Each finger of a motion-therapy glove needs something to keep its first bone against the powered back of the glove.

The back is stretch cloth, 27 mm wide, and follows an arc of 29 mm radius on its skin side when at rest. Take as datum the point on that arc where its tangent is level: y points forward, z up. Behind the datum the cloth curves down. It has a cross seam 26 degrees back along the arc, which wants covering at the edges.

The finger is 18 mm wide and 19 mm deep, and its bone leans 24 degrees, rising forward. It must be free to bend ahead of y = 0 and behind about y = -17. When the glove opens the hand, the finger is lifted with about 3 N. The load comes on at every stroke, on bare skin. We will use 120,000 a year.

The lift is small, so what matters is a soft, even hold. I make an open loop of knit-faced neoprene fabric, 1 mm thick, whose two ends are sewn to the edges of the back. It is stretched over a warm last, which sets the round underside and the flat sewing edges in one step; a flat strip would wrinkle where it turns outward.

The loop runs from y = -15 to 0. That is wide enough to spread 3 N, and leaves the joints at both ends free. Its edges also pass the cross seam at 26 degrees and tie the two panels together.

Inside it is 18 mm wide, and its floor slopes at 24 degrees with the bone, 19 mm under the back at the deepest place. A level floor would press at one edge only. The lower corners are rounded by 8.5 mm. Flat allowances of 3.5 mm bring the width to 27 mm, flush with the back.

The model, in OpenSCAD:

```openscad
// Band.

$fn = 192;

NECK_L = 7.5;
MID = [29, 14.5];  // bend and length of the folds between two clips; bend is toward the palm
AXIS_H = 11.5;
KNIT_T = 1.5;
STRIP_T = 1;
POCKET_T = 1;
INSIDE = AXIS_H + STRIP_T + KNIT_T;
FINGER_W = 18;  // inside the bands and pockets of size M
FINGER_H = 19;
SEAM_W = 3.5;  // their allowances lie flat on the backing's edges, and the two are overlocked together
BAND_W = 15;
BAND_LEAN = 24;  // its front edge leans back from the bone by this many degrees
eps = 0.01;

// From a neck to the corner that a group makes at a depth under its necks.
function reach(group, depth) =
    NECK_L / 2 + (group[1] / (group[0] * PI / 180) - depth) * tan(group[0] / 2);

// The radius of the arc that passes at a depth under both necks of a group.
function curl(group, depth) = reach(group, depth) / tan(group[0] / 2);

half = FINGER_W / 2;
seam_edge = half + POCKET_T + SEAM_W;  // half the width of a backing with its allowances
radius = curl(MID, INSIDE);
floor_z = (radius - FINGER_H) / cos(BAND_LEAN) - radius;  // height of the sloping floor at y = 0

// The room for a digit, larger by grow all round: it stands on the sloping floor, and its lower edges are round.
module finger_last(grow) {
    round_r = half - 0.5;
    translate([0, 0, floor_z])
        rotate([BAND_LEAN + 90, 0, 0])
            linear_extrude(height = 6 * FINGER_H, center = true)
                hull() {
                    for (x = [-0.5, 0.5])
                        translate([x, round_r])
                            circle(r = round_r + grow);
                    translate([-half - grow, round_r])
                        square([2 * (half + grow), 2 * FINGER_H]);
                }
}

// All that lies under the curled backing, with round lips where the finger's sides meet it.
module below_backing() {
    side = seam_edge + 1;
    lip = [for (a = [0 : 5 : 90])
        [radius - POCKET_T + POCKET_T * cos(a), half + POCKET_T - POCKET_T * sin(a)]];
    n = len(lip);
    translate([0, 0, -radius])
        rotate([0, 90, 0])
            rotate_extrude()
                polygon(concat(
                    [[0, side], [radius, side]],
                    lip,
                    [for (i = [n - 1 : -1 : 0]) [lip[i][0], -lip[i][1]]],
                    [[radius, -side], [0, -side]]
                ));
}

// All that lies more than the pocket's thickness away from the backing and from the finger in it.
module outside_finger() {
    difference() {
        translate([0, 0, -radius])
            rotate([0, 90, 0])
                cylinder(r = radius - POCKET_T, h = 2 * seam_edge + 4, center = true);
        finger_last(POCKET_T);
    }
}

difference() {
    intersection() {
        translate([-seam_edge, -BAND_W, -radius])
            cube([2 * seam_edge, BAND_W, radius + eps]);
        below_backing();
    }
    finger_last(0);
    outside_finger();
}
```
